Torque of 6.2 N m passes through this part from a gear to an actuator's lead screw, and when the rod pulls, 4000 N of thrust as well. The front datum is the face of a bearing sleeve, 20 mm across. The screw's journal comes through it, 7.94 mm round with two flats 6.44 mm apart, and its end is riveted over to a head 10.5 x 2 mm at 15 mm. The gear's insert has ten straight spline grooves for 3 mm teeth, 20 mm at the root and 23 outside, from 7.5 to 22.5 mm, where the gear's web begins. No thrust may reach that web. A fixed pin head, 10 mm across, stands between 18 and 20 mm. Plan on 100,000 a year.

Splines outside and flats inside would both need cutting on a turned part. Pressed from iron powder and sintered they come free, because the section runs straight along the axis.

The length is 21 mm, which fills most of the spline and stops 1.5 mm short of the web. The wheel can then float endwise and gets torque only. A recess 13 mm across and 6 mm deep, sunk by a second punch, gives the rivet its seat at 15 mm and leaves room for the fixed pin head.

In pull the rivet presses on the recess floor with 4000 / 41 = 98 MPa. The bore's flats, 6.5 mm apart, see about 115 MPa at their edges under full torque, and the splines only about 3 MPa. The free end is bevelled over 0.8 mm so that the gear slides on easily, with a small land to keep the punch edge strong.

The part in FreeCAD (millimetres):

```python
"""Driver."""

import math

import FreeCAD as App
import Part
from FreeCAD import Vector

SPLINES = 10
SPLINE_D = 23
SPLINE_ROOT = 20
SPLINE_W = 3
JOURNAL_D = 8
JOURNAL_FLATS = 6.5
DRIVER_L = 21
RECESS_D = 13
RECESS_L = 6

Z = Vector(0, 0, 1)


def spline(play=0.0):
    """Section of the straight-sided spline between driver and insert."""
    pitch = 360 / SPLINES
    w = (SPLINE_W + play) / 2
    tip = (SPLINE_D + play) / 2
    root = (SPLINE_ROOT + play) / 2
    x_tip = math.sqrt(tip**2 - w**2)
    x_root = math.sqrt(root**2 - w**2)

    a = Vector(x_root, -w, 0)
    b = Vector(x_tip, -w, 0)
    c = Vector(x_tip, w, 0)
    d = Vector(x_root, w, 0)
    middle = App.Rotation(Z, pitch / 2).multVec(Vector(root, 0, 0))
    following = App.Rotation(Z, pitch).multVec(a)
    tooth = [
        Part.makeLine(a, b),
        Part.Arc(b, Vector(tip, 0, 0), c).toShape(),
        Part.makeLine(c, d),
        Part.Arc(d, middle, following).toShape(),
    ]
    edges = [e.rotated(Vector(), Z, i * pitch) for i in range(SPLINES) for e in tooth]
    return Part.Face(Part.Wire(edges))


def journal(play=0.0):
    """Section of the screw's journal, with the two flats that drive it."""
    radius = (JOURNAL_D - play) / 2
    x = (JOURNAL_FLATS - play) / 2
    y = math.sqrt(radius**2 - x**2)
    return Part.Face(Part.Wire([
        Part.Arc(Vector(x, y, 0), Vector(0, radius, 0), Vector(-x, y, 0)).toShape(),
        Part.makeLine(Vector(-x, y, 0), Vector(-x, -y, 0)),
        Part.Arc(Vector(-x, -y, 0), Vector(0, -radius, 0), Vector(x, -y, 0)).toShape(),
        Part.makeLine(Vector(x, -y, 0), Vector(x, y, 0)),
    ]))


r = SPLINE_D / 2
driver = spline().extrude(Vector(0, 0, DRIVER_L))

# lead-in with a land
base = Vector(0, 0, DRIVER_L - 0.8)
lead_in = Part.makeCylinder(r + 1, 0.8, base).cut(Part.makeCone(r - 0.3, r - 1.1, 0.8, base))
lead_in.rotate(Vector(), Z, 180 / SPLINES)  # seam between two teeth
driver = driver.cut(lead_in)

driver = driver.cut(journal().extrude(Vector(0, 0, DRIVER_L)))
driver = driver.cut(Part.makeCylinder(RECESS_D / 2, RECESS_L, Vector(0, 0, DRIVER_L - RECESS_L)))

result = driver.removeSplitter()
Part.show(result)
```
